This part is the soft sealing face of a reed valve block. Thin steel petals land on it 100 times a second and must seal against 0.5 bar, in petrol and oil at up to 100 °C.

It sits on an aluminium wedge, 124 mm long at the base, whose two faces are 51 mm long and meet at a flat 4 mm wide. Each face leans in 20 degrees, and the ends lean in 1 degree. Measure up each face from its base edge. Each face has six openings in the metal, 13 mm wide, from 17 to 47 mm, at 20 mm pitch about the middle. A petal 18 mm wide lies centred over each and ends at 49.5 mm. M3 screws sit in line with the petals at 6.7 mm, and their clamping reaches to 11.3 mm. They have to bear on metal, level with your surface. The metal can be recessed to suit you. Yearly need: 60,000.

Nitrile rubber stands the fuel and oil at 100 °C and softens the petals' landing. It is transfer-moulded onto the primed metal as one piece over both faces and the apex, so no edge is left along the top to lift. It is 0.8 mm thick on the faces and 1.2 mm over the apex.

The windows are 15 × 32 mm, 1 mm larger all round than the openings, which leaves a metal ledge for the mould to shut on. The petals still overlap the rubber by 1.5 mm at sides and tip. At 0.5 bar the 24 N on a window presses that margin with about 0.2 MPa.

Gaps 9 mm wide let metal pads come through under the screws, up to 12 mm. A 1.2 mm margin at the base and ends is left to the metal rim. The mould feeds through seven gates along the apex, away from the sealing faces. Each gate's stub stands in a pit 1.5 mm wide and 0.3 mm deep.

The part in CadQuery (millimetres):

```python
"""Seat."""

from math import cos, radians, sin, tan
import cadquery as cq

LENGTH, FACE, APEX, SLOPE = 124, 51, 4, 20
END_DRAFT = 1
HEIGHT = FACE * cos(radians(SLOPE))
WIDTH = APEX + 2 * FACE * sin(radians(SLOPE))
PITCH, PETALS = 20, 3  # petals of one reed; two reeds lie on each face
PORT_W, PORT_R, PORT_FROM, PORT_TO = 15, 2.5, 16, 48  # measured up the face
SEAT_T, SEAT_NOSE = 0.8, 1.2  # rubber on the faces and over the apex
RIM, RIM_R, PAD_W = 1.2, 3, 9  # metal round the rubber and under each screw
PAD_TO = 12  # up the face: each pad runs on past the petal's clamp line
PIT_D, PIT_DEPTH, END_PIT = 1.5, 0.3, 57  # pits along the apex, over each rib and near the ends
GATE_D = 0.8  # each pit holds the stub of one of the mould's gates


def row(count, pitch):
    return [(i - (count - 1) / 2) * pitch for i in range(count)]


PORT_X = row(2 * PETALS, PITCH)
PIT_X = [-END_PIT, *row(2 * PETALS - 1, PITCH), END_PIT]
FRONT = cq.Plane((0, WIDTH / 2, 0), (-1, 0, 0), (0, cos(radians(SLOPE)), sin(radians(SLOPE))))


def half_width(z, depth=0):
    """Half the wedge's width at height z, at a depth under its faces."""
    return WIDTH / 2 - z * tan(radians(SLOPE)) - depth / cos(radians(SLOPE))


def seat_layer():
    """The rubber layer over faces and apex, before windows and pits; it fills a recess in the aluminium wedge."""
    nose = HEIGHT - SEAT_NOSE
    layer = (
        cq.Workplane("YZ", origin=(-LENGTH / 2, 0, 0))
        .polyline([
            (-half_width(0), 0),
            (-half_width(HEIGHT), HEIGHT),
            (half_width(HEIGHT), HEIGHT),
            (half_width(0), 0),
            (half_width(0, SEAT_T), 0),
            (half_width(nose, SEAT_T), nose),
            (-half_width(nose, SEAT_T), nose),
            (-half_width(0, SEAT_T), 0),
        ])
        .close()
        .extrude(LENGTH)
    )

    bottom = LENGTH / 2 - RIM
    top = bottom - HEIGHT * tan(radians(END_DRAFT))
    outline = (
        cq.Workplane("XZ", origin=(0, WIDTH, 0))
        .polyline([(-bottom, RIM), (bottom, RIM), (top, RIM + HEIGHT), (-top, RIM + HEIGHT)])
        .close()
        .extrude(2 * WIDTH)
        .edges("|Y").edges("<Z")
        .fillet(RIM_R)
    )
    # metal pads carry the screws' load and the petals' roots
    pads = (
        cq.Workplane("XZ", origin=(0, WIDTH, 0))
        .pushPoints([(x, 0) for x in PORT_X])
        .rect(PAD_W, 2 * PAD_TO * cos(radians(SLOPE)))
        .extrude(2 * WIDTH)
        .edges("|Y")
        .fillet(RIM)
    )
    outline = (
        outline.cut(pads)
        .edges("|Y").edges("<Z")
        .filter(lambda e: abs(e.Center().x) < PORT_X[-1] + PAD_W / 2 + RIM)
        .fillet(RIM)
    )
    return layer.intersect(outline)


port_outlines = (
    cq.Sketch()
    .push([(x, (PORT_FROM + PORT_TO) / 2) for x in PORT_X])
    .rect(PORT_W, PORT_TO - PORT_FROM)
    .reset()
    .vertices()
    .fillet(PORT_R)
)
ports = cq.Workplane(FRONT).placeSketch(port_outlines).extrude(-SEAT_T)

pits = (
    cq.Workplane("XY", origin=(0, 0, HEIGHT))
    .pushPoints([(x, 0) for x in PIT_X])
    .circle(PIT_D / 2)
    .circle(GATE_D / 2)
    .extrude(-PIT_DEPTH)
)

result = (
    seat_layer()
    .cut(ports)
    .cut(ports.rotate((0, 0, 0), (0, 0, 1), 180))  # the second face repeats the first
    .cut(pits)
)
```
